This is the left half of a robot's hand-tilted camera head, 1,000 a year, closed at y = 0 by a right half with 1.5 mm pegs, 2.6 mm long, at (x, z) = (-7.5, 40), (19, 17.5) and (-7, 24), in mm forward and up from the tilt axis. It turns on an M2 screw between fork ears whose inner faces are at y ±7, against a friction washer squeezed to 0.75 mm, with the fork's floor at z -4.8; inside is a camera board 30 wide, 25 high and 1.6 thick, its back at x 1 and its 12 mm lens barrel at z 33, with a 3.2 mm lead leaving low at the back. A visor covers the face between about z 22 and 43, the head must tilt 35° up and stop there, and someone may push its top, 55 mm up, with 10 N.

Splitting the head down its middle lets the board, lens and lead be laid in before it is closed. Each half is then an open shell, moulded in ABS with 1.8 mm walls and a slide-free inside.

The lower end is half a barrel, 7.4 mm across and 6.25 mm long, which leaves 0.75 mm to the ear for the squeezed washer. A solid web 4 mm thick joins it to the head. A 10 N push acts about 50 mm above that web. Over both halves, 12.5 mm wide, it gives 15 MPa. A small lug behind the barrel meets the fork when the head is tipped right back.

Two ribs have 1.9 mm slots for the 1.6 mm board. The openings for lens and lead, and a 2.4 mm hole above the lens, lie on the seam, so each half forms half of them. Three posts with 1.7 mm holes take the pegs and line up the seam for cementing. A stepped recess in front seats the visor.

The part in CadQuery (millimetres):

```python
"""Left camera shell."""

import math
import cadquery as cq

PCB = 1.6
FORK_HALF = 10
FORK_EAR = 3
PIVOT_EYE = 2.2
TILT_GAP = 0.75
SHELL_WALL = 1.8
LENS_Z = 33
BARREL_D = 12
MODULE_X, MODULE_SIZE = 1, (30, 25)
SHELL_PINS = [(-7.5, 40), (19, 17.5), (-7, 24)]
SHELL_FACETS = [
    ((0, 19.5, 0), (10, 19.5, 0), (0, 19.5, 10)),  # side
    ((19.5, 17, 43.7), (8, 19.5, 50.2), (27, 14.7, 21)),  # cheek
    ((27, 0, 53.3), (-7, 0, 49), (8, 19.5, 50.2)),  # top
    ((8, 19.5, 50.2), (21.5, 13, 52), (19.5, 17, 43.7)),  # temple
    ((8, 19.5, 50.2), (-7, 14, 48.5), (-11.4, 19.5, 35.5)),  # rear corner
    ((-7.3, 0, 49), (-13.8, 0, 28), (-13.4, 19.5, 28)),  # upper back
    ((-13.8, 0, 28), (-13.8, 0, 20), (-13.4, 19.5, 20)),  # back
    ((-13.8, 0, 19.8), (-3.3, 0, 10), (-3, 19.5, 10.4)),  # lower back
    ((-3, 0, 10), (24, 0, 10), (-3, 19.5, 10.4)),  # underside
    ((29, 0, 21), (29, 0, 14), (27, 14.7, 21)),  # chin
    ((29, 0, 13), (26.5, 0, 10), (27, 14.5, 15)),  # under the chin
]
BROW_FACET = ((28.6, 0, 53), (28.6, 0, 42), (19.5, 17, 43.7))
JAW_FACET = ((0, 0, LENS_Z), (10, 0, LENS_Z), (0, 10, LENS_Z))  # under it the head is fuller than the brow
CREST_FACETS = [
    ((25, 0, 55.6), (0, 0, 52.2), (25, 12, 55.2)),
    ((0, 11.5, 52), (20, 12, 54.5), (0, 13, 49)),
    ((26, 0, 55.6), (26.5, 0, 52), (19.5, 12.5, 54.5)),
    ((-0.5, 0, 52), (-1.5, 0, 49), (-0.2, 12, 52)),
    ((0, 0, 44), (20, 0, 44), (0, 12, 44.3)),
]
RECESS_FACETS = [  # the recess that takes the visor
    ((20, 0, 42), (29, 0, 42), (19.5, 17, 43.7)),
    ((19.2, 0, 43.7), (18.8, 17, 43.7), (14, 17.5, 33)),
    ((28.4, 0, 22.4), (27, 14.7, 20.8), (14, 17.5, 33)),
]
CHEEK_GROOVE = ((12.3, 32.5), (25, 20.6), 1)  # under the visor: its two ends and its width
DRAFT = 1


def block(x, y, z):
    """A box between the pairs of limits."""
    return (
        cq.Workplane()
        .box(x[1] - x[0], y[1] - y[0], z[1] - z[0], centered=False)
        .translate((x[0], y[0], z[0]))
    )


def peg(start, way, diameter, length, draft=0):
    """A cylinder from start along way; with draft it narrows toward its end."""
    start, way = cq.Vector(*start), cq.Vector(*way)
    if draft:
        end = diameter / 2 - length * math.tan(math.radians(draft))
        return cq.Workplane(obj=cq.Solid.makeCone(diameter / 2, end, length, start, way))
    return cq.Workplane(obj=cq.Solid.makeCylinder(diameter / 2, length, start, way))


def faceted(facets, inside, inset=0, y=(0, 30)):
    """The convex solid that the facets shut in round the point inside, with each facet set in by inset."""
    solid = block((-30, 40), y, (0, 70))
    for corners in facets:
        a, b, c = (cq.Vector(*corner) for corner in corners)
        normal = (b - a).cross(c - a).normalized()
        normal = normal * math.copysign(1, normal.dot(a - cq.Vector(*inside)))
        plane = cq.Plane(origin=a - normal * inset, normal=normal)
        solid = solid.cut(cq.Workplane(plane).rect(300, 300).extrude(200))
    return solid


HEAD_MIDDLE, CREST_MIDDLE, RECESS_MIDDLE = (5, 5, 30), (10, 5, 49), (27, 5, 33)
NECK_HALF = FORK_HALF - FORK_EAR - TILT_GAP
NECK = [(-2, 2), (2, 2), (2, 6.3), (-2, 6.3)]
COLLAR = [(-3.5, 5.8), (6, 5.8), (6, 11), (-3.5, 11)]
TILT_LUG = [(-5.6, -1.95), (-1, -1.95), (-1, 1.2), (-5.6, 1.2)]  # meets the fork when the head is tipped right back
CORD_EXIT = (-8.5, 14.8)


def head_body(inset=0):
    """The left half of the head as one solid, or the room in it."""
    brow, jaw = (faceted([*SHELL_FACETS, facet], HEAD_MIDDLE, inset) for facet in (BROW_FACET, JAW_FACET))
    return (
        brow.union(jaw)
        .union(faceted(CREST_FACETS, CREST_MIDDLE, inset))
        .cut(faceted(RECESS_FACETS, RECESS_MIDDLE, -inset, (-1, 30)))
    )


def outward(corners, length):
    """A profile in x and z, drawn from the parting face toward +y."""
    return cq.Workplane("XZ").polyline(corners).close().extrude(length, taper=DRAFT).mirror("XZ")


def shell_openings():
    """For the lens, the microphone and the cord, all on the seam."""
    return [
        peg((10, 0, LENS_Z), (1, 0, 0), BARREL_D + 0.3, 14),
        peg((24, 0, 46.5), (1, 0, 0), 2.4, 6),
        peg((CORD_EXIT[0] + 2, 0, CORD_EXIT[1] + 2), (-1, 0, -1), 3.6, 5),
    ]


def cheek_groove():
    (x0, z0), (x1, z1), width = CHEEK_GROOVE
    return (
        cq.Workplane("XZ")
        .center((x0 + x1) / 2, (z0 + z1) / 2)
        .slot2D(math.hypot(x1 - x0, z1 - z0) + width, width, math.degrees(math.atan2(z1 - z0, x1 - x0)))
        .extrude(-20)
        .cut(faceted(SHELL_FACETS, HEAD_MIDDLE, 0.4))
    )


def shell_half():
    board_half, board_h = MODULE_SIZE[0] / 2, MODULE_SIZE[1] / 2
    shell = (
        head_body()
        .union(outward(COLLAR, FORK_HALF))
        .union(outward(NECK, NECK_HALF))
        .union(outward(TILT_LUG, NECK_HALF - 1))
        .union(peg((0, 0, 0), (0, 1, 0), 7.4, NECK_HALF, DRAFT))  # barrel
        .cut(cheek_groove())
        .cut(head_body(SHELL_WALL))
        .cut(peg((0, 0, 0), (0, 1, 0), PIVOT_EYE, NECK_HALF))
        .cut(outward([(-1.8, 7.5), (4.3, 7.5), (4.3, 13), (-1.8, 13)], FORK_HALF - SHELL_WALL))
    )
    pin_room = faceted(SHELL_FACETS, HEAD_MIDDLE, 0.5)
    for x, z in SHELL_PINS:
        shell = shell.union(peg((x, 18.5, z), (0, -1, 0), 3.9, 18.5, 0.6).intersect(pin_room))
    for z in (LENS_Z - board_h + 3, LENS_Z + board_h - 3):  # ribs, slotted for the module's board
        rib = (
            cq.Workplane("XZ", origin=(MODULE_X + PCB / 2, 18.5, z))
            .rect(PCB + 6, 1.2)
            .extrude(6.5, taper=DRAFT)
        )
        shell = shell.union(rib)
    shell = shell.cut(
        block(
            (MODULE_X - 0.15, MODULE_X + PCB + 0.15),
            (10, board_half + 0.2),
            (LENS_Z - board_h, LENS_Z + board_h),
        )
    )
    for opening in shell_openings():
        shell = shell.cut(opening)
    return shell


def make_left_camera_shell():
    shell = shell_half()
    for x, z in SHELL_PINS:
        shell = shell.cut(peg((x, 0, z), (0, 1, 0), 1.7, 3))
    return shell


result = make_left_camera_shell()
```
